Each end of each tooth in a twelve-tooth servo stator needs a piece that keeps the winding off the steel edges and in its place. From the motor's axis, the bore is at 39 mm radius and the tooth, 11 mm wide, runs from 40.5 to 53.5 mm. A 2.1 mm hole in the steel lies on the tooth's centre line at 54.9 mm. Slot liners stand 1 mm out of the stack along both flanks. The coil is of 1.12 mm wire, its end 6 mm high, and is laid by a needle that passes between neighbouring teeth, 30 degrees apart, through a 3 mm slot mouth. At the rear a ring-shaped circuit board, 81 to 112 mm across, rests 10.5 mm above the stack and is soldered to the coils. Windings run hot, well above 100 C. Yearly need: 480,000.

It must insulate, stay stiff in a hot winding and survive soldering close by, so it is moulded in PPS with 40% glass. It parts on the flat that lies on the steel.

A saddle 3 mm high covers the tooth end, with 2 mm radii so that the wire isn't bent over a sharp edge. Saddle and coil end make 9 mm, which is the height of the inner cheek. The outer cheek is 10.5 mm high and carries the board.

The inner cheek starts at 39.3 mm radius, behind the bore, and is 17 mm wide. That leaves about 3.4 mm to the next tooth's cheek, so it doesn't narrow the needle's 3 mm way. A 2 mm peg, 3 mm long, places the piece. It has 0.1 mm of play in its hole and doesn't grip, so the winding jig must press the piece onto the stack until the first turns hold it. The cheeks have 0.6 degrees of draft, and one shape serves both ends.

The part in FreeCAD (millimetres):

```python
"""Tooth insulator. On the end of the tooth on x; origin on the motor's axis."""

import math
import FreeCAD as App
import Part
from FreeCAD import Vector

CORE_DRAFT = 3  # default draft of pin(); the peg is given its own
MOULD_DRAFT = 0.6  # plastics
TOOTH_W = 11
SLOT_IN = 40.5
SLOT_OUT = 53.5
PEG_D = 2
PEG_L = 3
PEG_AT = 54.9
SADDLE_H, SADDLE_R, CHEEK_W, CHEEK_H, CHEEK_R = 3, 2, (17, 24), (9, 10.5), (39.3, 56.5)  # inner and outer cheek


def lean(depth, angle):
    """How far a drafted wall moves in over that depth."""
    return abs(depth) * math.tan(math.radians(angle))


def drafted(x, length, width, height, angle):
    """A block from x on, centred on y, raised from z = 0 by height, narrowing by the draft angle."""
    inset = lean(height, angle)
    block = Part.makeWedge(
        x, 0, -width / 2, -width / 2 + inset, x + inset,
        x + length, height, width / 2, width / 2 - inset, x + length - inset,
    )
    # a wedge narrows along y: stand it up
    return block.rotated(Vector(0, 0, 0), Vector(1, 0, 0), 90)


def pin(d, z, height, angle=CORE_DRAFT):
    """A round boss or core pin, d across at its root on level z."""
    return Part.makeCone(d / 2, d / 2 - lean(height, angle), abs(height), Vector(0, 0, z), Vector(0, 0, height))


crown = TOOTH_W / 2 - lean(SADDLE_H, 2 * MOULD_DRAFT)

# the cones' seams are turned to -x, away from the cheeks
bore = Part.makeCone(CHEEK_R[0], CHEEK_R[0] + lean(CHEEK_H[0], MOULD_DRAFT), CHEEK_H[0])
bore = bore.rotated(Vector(0, 0, 0), Vector(0, 0, 1), 180)
inner = drafted(SLOT_IN - TOOTH_W, TOOTH_W, CHEEK_W[0], CHEEK_H[0], MOULD_DRAFT).cut(bore)

rim = Part.makeCone(CHEEK_R[1], CHEEK_R[1] - lean(CHEEK_H[1], MOULD_DRAFT), CHEEK_H[1])
rim = rim.rotated(Vector(0, 0, 0), Vector(0, 0, 1), 180)
outer = drafted(SLOT_OUT, TOOTH_W, CHEEK_W[1], CHEEK_H[1], MOULD_DRAFT).common(rim)

x = SLOT_IN - 0.5
section = Part.makePolygon([
    Vector(x, -TOOTH_W / 2, 0),
    Vector(x, TOOTH_W / 2, 0),
    Vector(x, crown, SADDLE_H),
    Vector(x, -crown, SADDLE_H),
    Vector(x, -TOOTH_W / 2, 0),
])
saddle = Part.Face(section).extrude(Vector(SLOT_OUT - SLOT_IN + 1, 0, 0))
shoulders = [e for e in saddle.Edges if e.CenterOfMass.z > SADDLE_H - 0.01 and e.BoundBox.XLength > 1]
saddle = saddle.makeFillet(SADDLE_R, shoulders)

peg = pin(PEG_D, 0, -PEG_L, 2 * MOULD_DRAFT).translated(Vector(PEG_AT, 0, 0))

result = saddle.multiFuse([inner, outer, peg]).removeSplitter()
Part.show(result)
```
